- Stiffens a digital piano's keybed and takes the blows of the white keys.
- It lies along the keyboard on a 9 mm MDF bottom, in a cabinet 1,205 mm long inside.
- 3.5 mm tapping screws come up through the bottom at ±135, ±400 and ±540 mm from mid-length.
- A felt strip, 18 mm wide and 5 mm thick, is stuck on top. Its upper face must be 20 mm above the bottom board.
- Across the keyboard there is 33 mm of room.
- Load: 50 N in the middle, with the piano carried on two arms 986 mm apart. The bar alone may sag 1.5 mm.
- The piano is carried by hand, so every 100 g counts.
- 30,000 a year, indoors.

Felt and bottom board leave exactly 15 mm of height, so stiffness has to come from material and width. A steel tube, 25 x 15 mm with a 1.5 mm wall, has a second moment of about 3,700 mm⁴. Under 50 N over 986 mm it sags 50·986³/(48·210,000·3,700) = 1.3 mm, inside the limit, and it weighs 1.0 kg. A solid bar of that size would weigh 3.5 kg.

The 25 mm width also backs the whole of the 18 mm felt. Mild steel is enough, since only stiffness matters here, and all steels are about equally stiff.

The tube is sawn to 1,200 mm, which leaves 2.5 mm at each end. Six 2.7 mm holes are drilled in a jig through the lower wall only; the tapping screws cut their own thread there, and the top stays whole under the felt. Zinc plating keeps off rust.

CAD program (FreeCAD, mm):

```python
"""Key bar."""

import FreeCAD as App
import Part
from FreeCAD import Vector

LENGTH = 1235
CHEEK_T = 15
INNER = LENGTH - 2 * CHEEK_T
BLOCK_YS = (-400, -135, 135, 400)
BAR = (25, 15)
BAR_WALL = 1.5
BAR_L = INNER - 5
BAR_YS = (-540, *BLOCK_YS, 540)


def rounded_box(width, height, z, radius):
    box = Part.makeBox(width, BAR_L, height, Vector(-width / 2, -BAR_L / 2, z))
    long_edges = [
        e for e in box.Edges if abs(e.tangentAt(e.FirstParameter).y) > 0.99
    ]
    return box.makeFillet(radius, long_edges)


bore = rounded_box(BAR[0] - 2 * BAR_WALL, BAR[1] - 2 * BAR_WALL, BAR_WALL, 0.5)

holes = [Part.makeCylinder(2.7 / 2, BAR_WALL, Vector(0, y, 0)) for y in BAR_YS]

bar = rounded_box(BAR[0], BAR[1], 0, BAR_WALL + 0.5).cut(bore).cut(holes)

result = bar
Part.show(result)
```
